What touches the ground under an artificial hind paw wears out, so it must slide on and off by hand from the heel; 50 are needed a year, for wet floors and grit, under 30 N at each running stride, 100 N in a bad landing and 25 N sideways. The rigid foot above ends in a level face 10 mm over the floor, from 8.4 to 41 mm ahead of the hock and 31 mm wide toward the toes. That face has a dovetail slot along its middle, open at the heel, 4.2 mm wide at the face and 2.7 mm deep with 60-degree flanks, its round nose centred 32 mm ahead of the hock, and two recesses 1 mm deep, 4.6 mm long and 4.4 mm wide, starting 30.7 mm ahead and centred 10.5 mm to each side.

A tread that must cushion, wear slowly and still hold its own key suits a firm elastomer. TPU 98A is milled from plate, without tooling, so each sole can be cut to its animal.

The key is solid with the pad: 4.4 mm wide at the seam, 0.1 mm a side tight in its slot, and 2.5 mm high, which leaves 0.2 mm above it. Its flanks undercut by 2.5 × tan 30 = 1.4 mm a side, so the sole can't drop off or shift sideways.

Two barbs, 0.8 mm high, stop it from sliding back. Each has a ramp in front, to ride in under the foot, and a square face behind.

To pass the barbs, the outer toes must bend down by their height. Four air cells, 4 mm across and 6.5 mm deep from the seam, soften the pad there and leave 3.5 mm to the floor. The underside is flat, and the sides round in toward it.

The model, in CadQuery:

```python
"""Sole."""

import math
import cadquery as cq

PAD = [(0, 0), (0, 55), (2, 96), (19, 95), (42, 99), (62, 108), (77, 111), (88, 98), (96, 73), (94, 56), (100, 42), (101, 24), (99, 10), (96, 0)]
PAW = [(0, 0), (0, 55), (2, 96), (19, 95), (42, 99), (62, 108), (77, 111), (88, 97), (95, 72), (96, 58), (99, 42), (101, 24), (99, 10), (96, 0)]
SHANK = [(0, 0), (0, 50), (4, 88), (20, 102), (42, 105), (62, 105), (80, 103), (93, 99), (100, 85), (100, 65), (100, 45), (100, 28), (100, 13), (100, 0)]
HEAD = [(0, 0), (0, 42), (6, 74), (18, 95), (36, 100), (60, 100), (80, 100), (94, 99), (100, 90), (100, 65), (100, 45), (100, 28), (100, 13), (100, 0)]
SOLE_T = 10
SEAM_ROW = (SOLE_T, 8.4, 41, 4.6, 17.1, 0)
SOLE_ROWS = [
    (0, 14, 37.8, 2.7, 12.6, -1),
    (2, 11.8, 39.7, 3.7, 14.5, -0.9),
    (4.5, 10.2, 40.9, 4.4, 16, -0.7),
    (6.5, 9.7, 41.2, 4.6, 16.7, -0.4),
    (7.8, 9.5, 41.2, 4.5, 16.9, -0.2),  # the crease over the heel's pad
    SEAM_ROW,
]
BODY_ROWS = [
    SEAM_ROW,
    (14, 7.1, 40.7, 4.5, 17.3, 0),
    (21, 4.7, 37, 4.8, 13.3, 0.2),
    (29, 2.1, 27, 5.3, 9.1, 0.7),
    (36, -0.1, 20.2, 5.6, 8, 1),
    (41, -1.6, 17.2, 6.1, 7.9, 1),
    (48, -3.6, 14.8, 7.1, 8.2, 1),
    (54, -5.7, 13.1, 8.9, 8.8, 1.1),
    (59, -8.6, 11.9, 10.1, 9.7, 1.4),
    (64, -12.7, 11.1, 9.8, 10.5, 1.9),
    (68, -13.3, 10.8, 9.4, 10.7, 2),
    (72, -12.5, 9.6, 8.8, 10.3, 2),
    (75, -10.1, 6.4, 7.2, 9.2, 2),
    (76.6, -3.6, 3, 6.8, 8, 2),
]
KEY_NECK, KEY_H, KEY_FLANK, KEY_NOSE_X = 4.4, 2.5, 60, 32  # width on the seam, height, angle of the flanks, centre of the round nose
BARB_X, BARB_Y, BARB_L, BARB_W, BARB_H, BARB_LAND = 31, 10.5, 4, 4, 0.8, 0.5  # square behind, a ramp in front
CELLS = [(26, 6.6), (36, 6)]
CELL_D, CELL_FLOOR = 4, 3.5


def faired(rows, count, sizes=2):
    """Rows at even steps along smooth curves that pass through the given ones without overshoot; the first sizes set the steps."""
    steps = [math.dist(a[:sizes], b[:sizes]) for a, b in zip(rows, rows[1:])]
    rates = [[(v - u) / step for u, v in zip(a, b)] for a, b, step in zip(rows, rows[1:], steps)]
    inner = [[2 * p * q / (p + q) if p * q > 0 else 0 for p, q in zip(a, b)] for a, b in zip(rates, rates[1:])]
    slopes, result = [rates[0], *inner, rates[-1]], []
    for i in range(count):
        run, k = i * sum(steps) / (count - 1), 0
        while k < len(steps) - 1 and run > steps[k]:
            run, k = run - steps[k], k + 1
        t, step = run / steps[k], steps[k]
        result.append([
            (1 + 2 * t) * (1 - t) ** 2 * a + t * (1 - t) ** 2 * step * p + t * t * (3 - 2 * t) * b + t * t * (t - 1) * step * q
            for a, b, p, q in zip(rows[k], rows[k + 1], slopes[k], slopes[k + 1])
        ])
    return result


def skin_section(z, rear, front, rear_half, front_half, outline):
    """A level section of the skin, symmetric about Y = 0."""
    lower = min(math.floor(outline), 1)
    first, second, share = *(PAD, PAW, SHANK, HEAD)[lower + 1:lower + 3], outline - lower
    left = []
    for a, b in zip(first, second):
        along, across = ((u + (v - u) * share) / 100 for u, v in zip(a, b))
        left.append(cq.Vector(rear + (front - rear) * along, across * (rear_half + (front_half - rear_half) * along), z))
    right = [cq.Vector(p.x, -p.y, z) for p in left[-2:0:-1]]
    poles = left + right
    # Knots of the uniform cubic B-spline with these poles
    knots = [(a + b * 4 + c) * (1 / 6) for a, b, c in zip(poles[-1:] + poles[:-1], poles, poles[1:] + poles[:1])]
    start = (poles[1] - poles[-1]) * 0.5
    edge = cq.Edge.makeSpline(
        knots,
        tangents=[start] + [None] * (len(knots) - 1),
        periodic=True,
        parameters=[float(i) for i in range(len(knots) + 1)],
        scale=False,
    )
    return cq.Wire.assembleEdges([edge])


def dovetail(neck, height):
    """The sole's key or its slot, on the seam, from behind the heel to the round nose."""
    return (
        cq.Workplane("XY", origin=(KEY_NOSE_X / 2, 0, SOLE_T))
        .slot2D(KEY_NOSE_X + neck, neck)
        .extrude(height, taper=KEY_FLANK - 90)
    )


def sole_sections(count):
    """The sole's skin, which runs on into the body's, so that the key's end lies flush with the heel."""
    return [skin_section(*row) for row in faired([*SOLE_ROWS, BODY_ROWS[1]], count)]


sole = cq.Workplane(obj=cq.Solid.makeLoft(sole_sections(26)))

# Seam, with the dovetail key left standing on it
seam = (
    cq.Workplane("XY", origin=(0, 0, SOLE_T))
    .box(2 * KEY_NOSE_X, 2 * KEY_NOSE_X, SOLE_T, centered=(False, True, False))
    .cut(dovetail(KEY_NECK, KEY_H))
)
sole = sole.cut(seam)

# Barbs
for side in (-1, 1):
    barb = (
        cq.Workplane("XZ", origin=(BARB_X, side * BARB_Y, SOLE_T))
        .polyline([(0, 0), (BARB_L, 0), (BARB_LAND, BARB_H), (0, BARB_H)])
        .close()
        .extrude(BARB_W / 2, both=True)
    )
    sole = sole.union(barb)

# Air cells
cells = (
    cq.Workplane("XY", origin=(0, 0, SOLE_T))
    .pushPoints([(x, side * y) for x, y in CELLS for side in (-1, 1)])
    .circle(CELL_D / 2)
    .extrude(CELL_FLOOR - SOLE_T)
)
result = sole.cut(cells)
```
